All the thrust of a ball screw passes through this support into an actuator's body. It holds two 8 x 22 x 7 mm angular contact bearings side by side, on an axis 27 mm above a milled bed 41 mm wide. It has 20 mm along the axis from its motor-side face. From that face and the centreline, the bed has M4 threads at 5 and 15 mm, 15.5 mm off centre, and 3 mm dowels standing 4 mm proud at 10 mm, 11.5 mm off centre. The bearings go in from the motor side and are held by a retainer with four M3 screws on a 20 mm square. The 12 mm screw leaves at the back, where two bumpers, 14.5 mm off the axis, hit with 3.1 kN against the screw's pull. A cover lies 47 mm above the bed. An overrun loads the axis with 1.8 kN either way. Needed: 1,200 a year.

The thrust acts 27 mm above the foot, so the block tries to tip: 1.8 kN x 27 mm = 49 N m. About its edge, the far pair of M4 screws carries about 1.5 kN each, against 8.5 kN proof for class 12.9. The bumpers' hit, less the screw's pull, is only 1.3 kN. Those screws run down through the full height from heads near the top.

I mill it from 6061-T6 bar, with foot and bearing seat cut in one set-up so that the axis height is true. The seat is 22 H7 and 16 mm deep. The bearings fill 14 mm, and the rest guides the retainer. Behind them a 4 mm wall with a 16 mm hole forms the shoulder that takes thrust toward the tail and lets the screw through.

The width is 40 mm, which leaves 2.25 mm of metal between bearing seat and screw holes. Two dowel holes reamed to 3.02 mm locate the foot.

The part in OpenSCAD (millimetres):

```openscad
// Bearing block. x runs back from the motor-side face; z = 0 lies 8 mm below the bed, so the foot is at z = 8 and the axis at z = 35.

$fn = 96;
eps = 0.01;

AXIS_Z = 35;
EDGE = 0.3; // broken edges
LEAD_IN = 0.5; // at the mouths of seats
CLEARANCE = 4.5; // M4, ISO 273 medium
PITCH = 0.5; // M3
COUNTERBORE = 7.5; // M4
DOWEL_HOLE = 5;
DOWEL_SLIP = 3.02;
BED_Z = 8;
THRUST_BEARING = [8, 22, 7];
BLOCK_L = 20;
BLOCK_W = 40;
BLOCK_TOP_Z = 50;
BLOCK_SEAT_DEPTH = 16;
BLOCK_BORE = 16;
BLOCK_SCREWS = [for (x = [5, 15], y = [-15.5, 15.5]) [x, y]];
BLOCK_DOWELS = [for (side = [-1, 1]) [BLOCK_L / 2, side * 11.5]];
BLOCK_SCREW_Z = 46.5;
RETAINER_HOLES = 20;
RETAINER_THREAD = 6;

// The four corners of a rectangle about the origin.
function corners(u, v) = [[-u / 2, -v / 2], [u / 2, -v / 2], [u / 2, v / 2], [-u / 2, v / 2]];

// Full-diameter depth of the tap drill under a blind thread.
function drill_depth(thread) = thread + 2 * PITCH;

// Cutter for a blind metric thread, with its tap drill below.
module tapped_hole(size, thread) {
    core = (size - PITCH) / 2;
    depth = drill_depth(thread);
    rotate_extrude()
        polygon([[0, eps], [size / 2, eps], [size / 2, -thread], [core, -thread], [core, -depth], [0, -depth - 0.6 * core]]);
}

// Cutter for a flat-bottomed seat with a lead-in.
module seat(d, depth, lead_in = LEAD_IN) {
    rotate_extrude()
        polygon([[0, eps], [d / 2 + lead_in, eps], [d / 2 + lead_in, 0], [d / 2, -lead_in], [d / 2, -depth], [0, -depth]]);
}

module block_outline() {
    translate([-BLOCK_W / 2, BED_Z])
        offset(r = LEAD_IN) offset(delta = -LEAD_IN)
            square([BLOCK_W, BLOCK_TOP_Z - BED_Z]);
}

module block() {
    difference() {
        rotate([90, 0, 90])
            linear_extrude(BLOCK_L)
                block_outline();

        translate([0, 0, AXIS_Z])
            rotate([0, -90, 0])
                seat(THRUST_BEARING[1], BLOCK_SEAT_DEPTH); // 22 H7, for two 708A bearings
        translate([-eps, 0, AXIS_Z])
            rotate([0, 90, 0])
                cylinder(d = BLOCK_BORE, h = BLOCK_L + 2 * eps);

        for (p = corners(RETAINER_HOLES, RETAINER_HOLES))
            translate([0, p[0], AXIS_Z + p[1]])
                rotate([0, -90, 0])
                    tapped_hole(3, RETAINER_THREAD);

        for (p = BLOCK_SCREWS)
            translate(p) {
                translate([0, 0, BED_Z - eps])
                    cylinder(d = CLEARANCE, h = BLOCK_TOP_Z - BED_Z + 2 * eps);
                translate([0, 0, BLOCK_SCREW_Z])
                    cylinder(d = COUNTERBORE, h = BLOCK_TOP_Z - BLOCK_SCREW_Z + eps);
            }

        for (p = BLOCK_DOWELS)
            translate([p[0], p[1], BED_Z])
                rotate([180, 0, 0])
                    seat(DOWEL_SLIP, DOWEL_HOLE, EDGE);
    }
}

block();
```
